Design the shaft of a 200 W servo motor. Depths are from the mounting face, positive to the rear. In front it offers 14 h6 out to −30, with a seat for a 5 x 5 key, 3 mm deep, and an M5 end thread. A bearing of 15 mm bore lies from −0.2 to 10.8 and must be held both ways. A 1.5 mm disc and a laminated core, both bored 14 mm, follow from 13 to 39.5. The rear bearing, 10 mm bore, lies from 52 to 60. An encoder hub with a 6 mm bore, 5 deep, starts at 60 and is held by a central M3 screw whose tip reaches 59.3. The shaft sees 245 N sideways at −25 (146 N at the rear bearing's centre, 56), 74 N endways, 2.23 N m and 6000 rpm. All pieces are pressed on from the rear. 100,000 a year.

Since everything arrives from the rear, the diameters only step down from a 19 mm collar: 15, 14, 12.5, 10 and 6 mm. Each piece slides freely until it meets its own seat. The collar stops the front bearing, and a circlip groove at 10.8 holds it from behind. The step from 15 to 14 stops the disc, and the 12.5 mm neck stops the rear bearing.

C45 is ample. The sharpest notch is the 14.3 mm groove, where 146 N × 45.2 mm gives 23 MPa of bending. The shaft is turned from both ends, then the output end and the bearing and hub seats are ground between centres, so they run true to each other. The journals are 0.004 mm over the bearings' bores. The core's seat is knurled and 0.04 mm over.

The key seat runs out at the tip and has a round inner end. The rear M3 thread is 7 mm deep, and the stub ends 0.5 mm short of the hub's floor, so the screw pulls the hub home.

The part in CadQuery (millimetres):

```python
"""Shaft."""

import math
import cadquery as cq

SIDE = 60
HALF = SIDE / 2
GASKET_AT = 57.5
LEAD_IN = 0.4
PRESS = 0.04
BEARING_PRESS, HUB_PRESS = 0.004, 0.015  # the journals are k5, in bearings of C3 clearance
TAP_DRILL = {1.6: 1.25, 2: 1.6, 2.5: 2.05, 3: 2.5, 5: 4.2}
PILOT_H = 3
TIE_SINK = 3.7
LIP_T = 1.5
FRONT_BEARING = (15, 35, 11, 20.4, 30)  # 6202
REAR_BEARING = (10, 26, 8, 14.6, 22.6)  # 6000 NR
SNAP_FROM = 1.35
WASHER_H = 1.3
WASHER_AT = LIP_T - PILOT_H
FRONT_BEARING_AT = WASHER_AT + WASHER_H
CLIP_AT = FRONT_BEARING_AT + FRONT_BEARING[2]
CLIP_GROOVE = 14.3
CLIP_SLOT = 1.1
STACK = 24
STACK_AT = 15
SHAFT_D, SHAFT_OUT, COLLAR_D, COLLAR_T = 14, 30, 19, 2  # 14 h6
KEY_W = 5
KEY_DEEP = 3
KEY_L = 14
END_THREAD, END_DRILL, END_SINK = 8, 12, 6  # M5
ROTOR_L = 25
CORE_BORE = 14
ROTOR_AT = STACK_AT + (STACK - ROTOR_L) / 2
INERTIA_T = 1.5  # the disc in front of the core, which brings the rotor to 0.25e-4 kg m2
INERTIA_AT = ROTOR_AT - INERTIA_T
NECK_D, STUB_D, STUB_AT, STUB_THREAD, STUB_DRILL = 12.5, 6, 64.5, 7, 10
REAR_PILOT_H = 1
CLAMP = 0.15
RETAINER_AT = GASKET_AT + REAR_PILOT_H + CLAMP
REAR_BEARING_AT = RETAINER_AT + SNAP_FROM - REAR_BEARING[2]
HUB_AT = REAR_BEARING_AT + REAR_BEARING[2]


def tan(angle):
    return math.tan(math.radians(angle))


def section(points):
    """Half the section of a round shape, through points (r, z)."""
    return cq.Workplane("XZ").polyline(points).close()


def tapped(d, thread, drill, sink=0.0):
    """A blind tapped hole from z = 0 downward, with the tap drill's end under it."""
    core = TAP_DRILL[d] / 2
    mouth = [(sink / 2, 0), (d / 2, (d - sink) / 2)] if sink else [(d / 2, 0)]
    points = [(0, 0), *mouth, (d / 2, -thread), (core, -thread), (core, -drill + core * tan(20)), (0, -drill)]
    return section(points).revolve(360, (0, 0, 0), (0, 1, 0))


SHAFT_SEATS = {  # diameter, from, to
    "output": (SHAFT_D - 0.005, -SHAFT_OUT, FRONT_BEARING_AT - COLLAR_T),
    "collar": (COLLAR_D, FRONT_BEARING_AT - COLLAR_T, FRONT_BEARING_AT),
    "front bearing": (FRONT_BEARING[0] + BEARING_PRESS, FRONT_BEARING_AT, INERTIA_AT),
    "core": (CORE_BORE + PRESS, INERTIA_AT, ROTOR_AT + ROTOR_L + 0.5),  # knurled
    "neck": (NECK_D, ROTOR_AT + ROTOR_L + 0.5, REAR_BEARING_AT),
    "rear bearing": (REAR_BEARING[0] + BEARING_PRESS, REAR_BEARING_AT, HUB_AT - 0.3),
    "stub": (STUB_D + HUB_PRESS, HUB_AT - 0.3, STUB_AT),
}


def shaft_line(names):
    """The turned line over some seats, each with a lead-in at the end that looks away from the collar."""
    line = []
    for name in names:
        d, a, b = SHAFT_SEATS[name]
        lead = LEAD_IN if name == "output" else 0.2
        front = [(d / 2 - lead, a), (d / 2, a + lead)] if name in ("output", "collar") else [(d / 2, a)]
        line += front + ([(d / 2, b)] if name == "output" else [(d / 2, b - lead), (d / 2 - lead, b)])
    return line


groove = [(CLIP_GROOVE / 2, CLIP_AT), (HALF, CLIP_AT), (HALF, CLIP_AT + CLIP_SLOT), (CLIP_GROOVE / 2, CLIP_AT + CLIP_SLOT)]
end_hole = (
    tapped(5, END_THREAD, END_DRILL, END_SINK)
    .rotate((0, 0, 0), (1, 0, 0), 180)
    .translate((0, 0, -SHAFT_OUT))
)
stub_hole = tapped(3, STUB_THREAD, STUB_DRILL, TIE_SINK).translate((0, 0, STUB_AT))
keyway = (
    cq.Workplane(cq.Plane(origin=(SHAFT_D / 2 - KEY_DEEP, 0, -SHAFT_OUT), xDir=(0, 0, 1), normal=(1, 0, 0)))
    .slot2D(2 * KEY_L + KEY_W, KEY_W)
    .extrude(KEY_DEEP)
)

shaft = (
    section([(0, -SHAFT_OUT), *shaft_line(SHAFT_SEATS), (0, STUB_AT)])
    .revolve(360, (0, 0, 0), (0, 1, 0))
    .cut(section(groove).revolve(360, (0, 0, 0), (0, 1, 0)))
    .cut(end_hole)
    .cut(stub_hole)
    .cut(keyway)
)

result = shaft
```
